Three motors for a robot's wrist sit on the back of its elbow housing. This case carries them and closes the gear room there. Datum: the forearm's axis, at the joint with the aluminium housing; y left, z up, levels count backward.

The motors' faces lie at level 30, at y 0, z 35 and y ±52, z -30. Each has a 40 mm pilot and four M5 screws on an 86 mm circle, and is shifted up to 0.25 mm to set its mesh. Each weighs 2.3 kg and is 155 mm long.

A countershaft at y 37.2, z 54.5 ends here in a 7 mm wide bearing, in a 25 mm bush whose mouth is at level 15. The bush is eccentric by 0.15 mm and is turned to set the mesh; in mid-range its middle lies 0.12 mm to the left of the shaft's and 0.09 mm below it. The countershaft's wheel, 71.4 mm across, reaches level 13. Wheels up to 121 mm across turn round the datum axis, and their shaft's end reaches level 6. The room holds oil. Build rate: 1,500 arms a year, one case each.

Weight behind the elbow loads the shoulder, so the case is aluminium, which also expands with the housing it closes. It is sand-cast joint face down; joint, motor face and pilots are then milled.

The 30 mm between joint and motors is split evenly: 15 mm of gear room and 15 mm of wall. The room is a group of overlapping circles, 130 mm round the forearm's axis and 77 mm round the countershaft, so the outline stays close to the gears.

The thick wall keeps oil in. The M5 threads are blind, with about 3 mm left under the tap drill, and the countershaft's seat is closed behind. The pilot bores are 40.5 mm, which gives the motors their shift. Four M6 screws hold the case, and two pins locate it, because the countershaft's other bearing sits in the housing.

The part in FreeCAD (millimetres):

```python
"""Gear case. The origin lies on the elbow's axis, x forward, y left, z up: the brief's datum is at x 42, z 135, and its levels run toward -x."""

import math
import FreeCAD as App
import Part
from FreeCAD import Vector


def polar(r, angle, about=(0, 0)):
    return about[0] + r * math.cos(math.radians(angle)), about[1] + r * math.sin(math.radians(angle))


def circle_of(count, d, about=(0, 0), first=0):
    return [polar(d / 2, first + 360 * k / count, about) for k in range(count)]


def heading(a, b):
    return math.degrees(math.atan2(b[1] - a[1], b[0] - a[0]))


def apex(a, to_a, b, to_b):
    """The point at these distances from a and b, left of the line from a to b."""
    span = math.dist(a, b)
    return polar(to_a, heading(a, b) + math.degrees(math.acos((to_a**2 + span**2 - to_b**2) / (2 * to_a * span))), a)


def centres(stage):
    return stage[0] * (stage[1] + stage[2]) / 2


ELBOW_RISE = 135
TUBE_AXIS = (0, ELBOW_RISE)
LEAD_IN = 0.5
END_FLOAT = 0.3
CUP_THREAD, PIPE_THREAD = 9.73, 20.96  # G1/8 and G1/2, ISO 228
PITCH = {3: 0.5, 4: 0.7, 5: 0.8, 6: 1, 8: 1.25, 10: 1.5, 12: 1.75, 14: 1.5, 20: 1.5, CUP_THREAD: 0.907, PIPE_THREAD: 1.814}  # M14 and M20 are fine threads of ports
CLEAR = {3: 3.4, 4: 4.5, 5: 5.5, 6: 6.6, 8: 9, 10: 11, 12: 13.5}
ROLL_FIRST, ROLL_FINAL = (1, 14, 70, 0.3), (1, 12, 120, 0.4)  # axis 4: 50 to 1
TILT_FIRST = (1, 12, 108, 0.4)
ECCENTRIC = 0.15
MOTOR_FLOAT = 0.5
BUSH, THROW = {"NJ205": 56, "6004": 46, "608": 25}, {"X": -35, "Y": 0, "Z": 90}  # outside diameter; where the thick side points in mid-range, by the shaft's direction
BALL = {"608": (8, 22, 7), "6002": (15, 32, 9), "6004": (20, 42, 12), "6005": (25, 47, 12), "3205": (25, 52, 20.6), "4206": (30, 62, 20),
        "61808": (40, 52, 7), "61816": (80, 100, 10), "61818": (90, 115, 13), "61820": (100, 125, 13)}
CASE_BACK = 12
CASE_WALL = 27
CASE_SPLIT = 42
MOTOR_4 = (0, ELBOW_RISE + 35)
MOTOR_5, MOTOR_6 = (polar(centres(TILT_FIRST), a, TUBE_AXIS) for a in (-30, 210))
COUNTER = apex(MOTOR_4, centres(ROLL_FIRST), TUBE_AXIS, centres(ROLL_FINAL))  # countershaft of axis 4
WRIST_MOTOR = dict(body=68, long=155, pilot=40, nose=3, pcd=86, flange=8, shaft=18, socket=12, screw=5)
WRIST_MOTORS = ((MOTOR_4, 45), (MOTOR_5, 0), (MOTOR_6, 0))  # place and clocking
CASE_SCREWS, CASE_DOWELS = [(-80, 156), (80, 156), (0, 231), (0, 62)], [(-72, 180), (45, 64)]


def point(spot, level):
    return Vector(level, spot[0], spot[1])


def belt(circles, level):
    """The wire of a belt laid anticlockwise round circles (u, v, radius); one of negative radius presses it in."""
    following = circles[1:] + circles[:1]
    ways = [heading(p, q) - math.degrees(math.acos((p[2] - q[2]) / math.dist(p[:2], q[:2]))) for p, q in zip(circles, following)]
    edges = []
    for p, q, on, off in zip(circles, following, ways[-1:] + ways, ways):
        wrap = (off - on) % 360 - 360 * (p[2] < 0)
        edges.append(Part.Arc(*(point(polar(p[2], on + wrap * k / 2, p), level) for k in range(3))).toShape())
        edges.append(Part.LineSegment(point(polar(p[2], off, p), level), point(polar(q[2], off, q), level)).toShape())
    return Part.Wire(edges)


def pad(circles, a, b, draft, edge):
    """A drafted extrusion of a belt's outline, with its far edge rounded."""
    inset = abs(b - a) * math.tan(math.radians(draft))
    far = [(u, v, r - inset) for u, v, r in circles]
    solid = Part.makeLoft([belt(circles, a), belt(far, b)], True, True)
    rim = [e for e in solid.Edges if all(abs(v.X - b) < 1e-4 for v in e.Vertexes)]
    return solid.makeFillet(edge, rim)


def boss(spots, d, a, b):
    return [Part.makeCylinder(d / 2, abs(b - a), point(spot, a), Vector(b - a, 0, 0)) for spot in spots]


def bore(shape, spots, d, a, b, lead=0):
    """A hole, with a lead-in chamfer at its mouth if it is a seat."""
    for hole in boss(spots, d, a, b):
        shape = shape.cut(hole)
    if lead:
        for spot in spots:
            shape = shape.cut(Part.makeCone(d / 2 + lead, d / 2, lead, point(spot, a), Vector(b - a, 0, 0)))
    return shape


def seat(shape, spots, d, a, b):
    return bore(shape, spots, d, a, b, LEAD_IN)


def tapped(shape, spots, d, a, b):
    """A blind thread; the tap drill goes three pitches further."""
    shape = bore(shape, spots, d, a, b)
    return bore(shape, spots, d - PITCH[d], a, b + math.copysign(3 * PITCH[d], b - a))


def bush_seat(shape, at, size, a, b):
    return seat(shape, [polar(ECCENTRIC, THROW["X"], at)], BUSH[size], a, b)


def case_outline():
    return [(*MOTOR_5, 52), (*COUNTER, 48), (0, 150, 90), (-COUNTER[0], COUNTER[1], 48), (*MOTOR_6, 52)]


def case_rooms(a, b):
    rooms = []
    for spots, d in (([TUBE_AXIS], 130), ([COUNTER], 77), ([MOTOR_5, MOTOR_6], 46), ([(-COUNTER[0], COUNTER[1] + 5)], 54)):
        rooms += boss(spots, d, a, b)
    return rooms[0].multiFuse(rooms[1:]).removeSplitter()


def gear_case_body():
    body = pad(case_outline(), CASE_SPLIT, CASE_BACK, 3, 3)
    body = body.fuse(pad([(-46, 211, 14), (-20, 221, 12)], CASE_BACK + 3, CASE_BACK - 13, 14, 4))
    body = body.fuse(pad([(20, 221, 12), (46, 211, 14)], CASE_BACK + 3, CASE_BACK - 13, 14, 4))
    return body.removeSplitter()


def make_gear_case():
    case = gear_case_body().cut(case_rooms(CASE_WALL, CASE_SPLIT + 8))
    for at, turn in WRIST_MOTORS:
        case = seat(case, [at], WRIST_MOTOR["pilot"] + MOTOR_FLOAT, CASE_BACK, CASE_SPLIT)
        case = tapped(case, circle_of(4, WRIST_MOTOR["pcd"], at, 45 + turn), 5, CASE_BACK, CASE_BACK + 9.5)
    case = bush_seat(case, COUNTER, "608", CASE_WALL, CASE_WALL - BALL["608"][2] - END_FLOAT)
    case = bore(case, [COUNTER], 17, CASE_WALL, CASE_WALL - 8)
    case = bore(case, CASE_SCREWS, CLEAR[6], CASE_BACK, CASE_SPLIT)
    case = bore(case, CASE_DOWELS, 6, CASE_SPLIT, CASE_SPLIT - 9)
    return case.removeSplitter()


result = make_gear_case()
Part.show(result)
```
